One adapter has to join a robot's wrist tube, its roll motor and its roll gear in line, with up to 19 N m of twist and 36 N m of bending; 300 are built a year. Ahead of the tube's mouth, which is Ø68 with a Ø64 bore 2.2 mm deep and four M3 threads on Ø59 from 75°, the motor's face lies at 7 mm (40 mm square, Ø30×2.5 spigot, a sealed Ø8 shaft that reaches 25 mm forward into the gear, two M4 holes on Ø46 at 135° and 315°), and the greased gear's at 18 mm (Ø55, a Ø40 recess 2.3 mm deep, six M3 screws on Ø49 from 0° that enter 8 mm). A Ø68 sleeve round the gear begins at 12 mm, and the adapter's rim stays visible.

All three neighbours centre on one axis, so I turn the ring from 6061 bar, with the spigots for tube and gear on it, and mill the motor's pocket, 41 mm square. It is anodised clear because its rim shows.

The rim is Ø68 and ends at 11.5 mm, 0.5 mm short of the sleeve, so the sleeve can press on the gear and not on the ring.

Motor and gear faces are 11 mm apart. Their threads enter from opposite sides, 8.2 and 8.8 mm deep, and stay blind so that no grease creeps through. The gear's spigot is 1.5 mm high and leaves 0.8 mm for a 1 mm O-ring.

The four M3 screws to the tube have heads sunk 3.5 mm. For 19 N m each must clamp 19 / 0.0295 / 0.15 / 4 = 1.1 kN. The bending pulls on one screw with up to 36 / 0.0295 / 2 = 0.6 kN more. That makes 1.7 kN, and an M3 of class 8.8 gives about 2 kN.

The model, in CadQuery:

```python
"""Wrist ring."""

import math
import cadquery as cq

FIT = 0.04  # play of a pilot in its bore
LEAD = 0.5  # lead-in of a bore
TUBE_D = 68
TUBE_END = 82
RING_END = 93.5
RING_PILOT, RING_PCD, J6_MOTOR_FACE, J6_GEAR_FACE = 64, 59, 89, 100
GEAR_OD, GEAR_PCD, GEAR_N, GEAR_M, GEAR_REGISTER = 55, 49, 6, 3, 40
REGISTER_H = 1.5
MOTOR_SEAL = 1.4  # the chamfer that holds the O-ring on the J6 motor's pilot
FRAME_SIDE, FRAME_PILOT, FRAME_PCD, FRAME_M = 40, 30, 46, 4
THREAD_PITCH = {3: 0.5, 4: 0.7}
CLEARANCE = {3: 3.4}
DRILL_POINT = math.tan(math.radians(20)) / 2


def turned(profile):
    """Revolves the profile (diameter, z) about z. It runs up the outside and down the inside; outer corners are broken 0.3, or by a third number."""
    points = []
    for a, b, c in zip(profile[-1:] + profile[:-1], profile, profile[1:] + profile[:1]):
        before, here, after = (cq.Vector(p[0] / 2, p[1]) for p in (a, b, c))
        into, onward, edge = (here - before).normalized(), (after - here).normalized(), b[2] if len(b) > 2 else 0.3
        points += [here - into * edge, here + onward * edge] if into.cross(onward).z > 0.9 else [here]
    return cq.Workplane("XZ").polyline([(p.x, p.y) for p in points]).close().revolve(360, (0, 0), (0, 1))


def tapped(places, m, depth):
    """The blind tapped holes at the places, to be cut."""
    core, drill = m - THREAD_PITCH[m], depth + 2 * THREAD_PITCH[m]
    tool = (
        cq.Workplane("XZ")
        .polyline([(0, -drill - core * DRILL_POINT), (core / 2, -drill), (core / 2, -depth), (m / 2, -depth), (m / 2, 0), (0, 0)])
        .close()
        .revolve(360, (0, 0), (0, 1))
        .val()
    )
    return places.eachpoint(lambda loc: tool.moved(loc), True)


def make_wrist_ring():
    """The bright ring: adapter between the roll motor (J6) and its gear. z points forward, and the tube's mouth lies at z = 82."""
    rear, front = TUBE_END - 2, J6_GEAR_FACE + REGISTER_H
    gear_face = cq.Workplane("XY", origin=(0, 0, J6_GEAR_FACE))
    motor_face = cq.Workplane(cq.Plane((0, 0, J6_MOTOR_FACE), (1, 0, 0), (0, 0, -1)))

    adapter = turned([
        (FRAME_SIDE, rear),
        (RING_PILOT - FIT, rear),
        (RING_PILOT - FIT, TUBE_END),
        (TUBE_D, TUBE_END),
        (TUBE_D, RING_END),
        (GEAR_OD - 0.2, RING_END),
        (GEAR_OD - 0.2, J6_GEAR_FACE, LEAD),
        (GEAR_REGISTER - FIT, J6_GEAR_FACE),
        (GEAR_REGISTER - FIT, front),
        (GEAR_REGISTER - 5, front),
        (GEAR_REGISTER - 5, J6_GEAR_FACE - 1),
        (16, J6_GEAR_FACE - 1),
        (16, J6_MOTOR_FACE + 3),
        (FRAME_PILOT, J6_MOTOR_FACE + 3),
        (FRAME_PILOT, J6_MOTOR_FACE, MOTOR_SEAL),
        (FRAME_SIDE, J6_MOTOR_FACE),
    ])

    # gear screws
    adapter = adapter.cut(tapped(gear_face.polarArray(GEAR_PCD / 2, 0, 360, GEAR_N), GEAR_M, 8.8))

    # ring screws and their screw head recesses
    adapter = (
        adapter.copyWorkplane(gear_face)
        .polarArray(RING_PCD / 2, -15, 360, 4)
        .cboreHole(CLEARANCE[3], 6, J6_GEAR_FACE - RING_END + 3.5)
    )

    # motor pocket
    pocket = (
        cq.Workplane("XY", origin=(0, 0, rear))
        .rect(FRAME_SIDE + 1, FRAME_SIDE + 1)
        .extrude(J6_MOTOR_FACE - rear)
        .edges("|Z")
        .fillet(3.2)
    )
    adapter = adapter.cut(pocket)

    # motor screws
    return adapter.cut(tapped(motor_face.polarArray(FRAME_PCD / 2, 45, 360, 2), FRAME_M, 8.2))


result = make_wrist_ring()
```
